Background: in a compact servo, this wheel's axis is partly taken up by a fixed nylon hood, which the wheel has to turn around.

All heights from the deck, z = 0.

1. Driver: 11 teeth, module 0.3, 20 degrees, shift +0.3, teeth from z = 1.1 to 3.1, at 9.15 mm centres. Ratio about 4.55 to 1.
2. The hood is 6.8 mm across and rises to z = 4.6 on the wheel's own axis.
3. The wheel drives a 12-tooth pinion, module 0.3, 25 degrees, shift +0.1, above the hood. Its stub, 3.7 mm across, fills z = 4.7 to 6.4.
4. On the driver's axis, a wheel ends at z = 1.1, and a pinion 6.9 mm across starts at z = 3.4. Between the driver and that pinion lies a loose thrust washer, 3.5 mm across and 0.2 mm thick.
5. Peak torque 0.17 N m; speed up to 750 rpm; greased.
6. Volume: 20,000 a year.

The teeth are needed low down and the pinion sits above the hood, so the wheel becomes a bell.

The centres give 50 teeth, shift -0.3, 15.4 mm over the tips. That reaches under the 6.9 mm pinion and the edge of its washer, which can lie as low as the driver's top, so the toothed rim must end below z = 3.1. It runs from z = 1.5 to 2.9, with 0.4 mm free below and 0.2 mm above.

Higher up, the same pinion limits the bell: 10.8 mm across leaves a gap of 0.3 mm. Inside, 8.4 mm clears the hood by 0.8 mm all round, and the wall is 1.2 mm. The 1.6 mm roof has a broached hole of the pinion's tooth form, 0.04 mm under its stub, which locks the two together.

The tooth force is 0.17 N m / 7.5 mm = 23 N, about 137 MPa in the roots. Brass C360 carries that, and it suits a part turned from both sides, broached and hobbed.

CAD program (CadQuery, mm):

```python
"""Second wheel. Its z = 0 is the underside of the toothed rim, 1.5 mm above the deck."""

import math
import cadquery as cq

# module, count, shift, pressure_angle, thinning
wheel2_teeth = (0.3, 50, -0.3, 20, 0.03)
pinion2_teeth = (0.3, 12, 0.1, 25, 0.03)
stub_press = 0.04
wheel2_t = 1.4
wheel2_h = 4.9
hub2_d = 10.8
hub2_edge = 0.3
bell_d, bell_h = 8.4, 3.3
stub2_d = 3.7


def tip_d(teeth):
    module, count, shift = teeth[:3]
    return module * (count + 2 + 2 * shift)


def root_d(teeth):
    module, count, shift = teeth[:3]
    return module * (count - 2.5 + 2 * shift)


def gear_outline(teeth, outside=None):
    """Involute teeth with one on +X, turned down to the diameter outside if it is given."""
    module, count, shift, pressure_angle, thinning = teeth
    alpha = math.radians(pressure_angle)
    base, root, tip = module * count / 2 * math.cos(alpha), root_d(teeth) / 2, (outside or tip_d(teeth)) / 2
    foot = max(base, root)
    half = (math.pi / 2 + 2 * shift * math.tan(alpha) - thinning / module) / count + math.tan(alpha) - alpha

    def flank(r, side, tooth):
        roll = math.acos(base / max(r, foot))
        turn = 2 * math.pi * tooth / count + side * (half - math.tan(roll) + roll)
        return r * math.cos(turn), r * math.sin(turn)

    middle = 0.6 * foot + 0.4 * tip
    outline = cq.Workplane("XY").moveTo(*flank(root, -1, 0))
    for i in range(count):
        outline = (
            outline.lineTo(*flank(foot, -1, i))
            .threePointArc(flank(middle, -1, i), flank(tip, -1, i))
            .threePointArc(flank(tip, 0, i), flank(tip, 1, i))
            .threePointArc(flank(middle, 1, i), flank(foot, 1, i))
            .lineTo(*flank(root, 1, i))
            .threePointArc(flank(root, 0, i + 0.5), flank(root, -1, i + 1))
        )
    return outline.close()


def stub_hole(teeth, stub_d):
    """The broached hole that grips a pinion's stub."""
    return gear_outline(teeth, stub_d - stub_press)


wheel = (
    gear_outline(wheel2_teeth)
    .extrude(wheel2_t)
    .union(cq.Workplane("XY").circle(hub2_d / 2).extrude(wheel2_h))
    .faces(">Z")
    .edges()
    .chamfer(hub2_edge)
    .cut(cq.Workplane("XY").circle(bell_d / 2).extrude(bell_h))
    .cut(stub_hole(pinion2_teeth, stub2_d).extrude(wheel2_h))
)

result = wheel
```
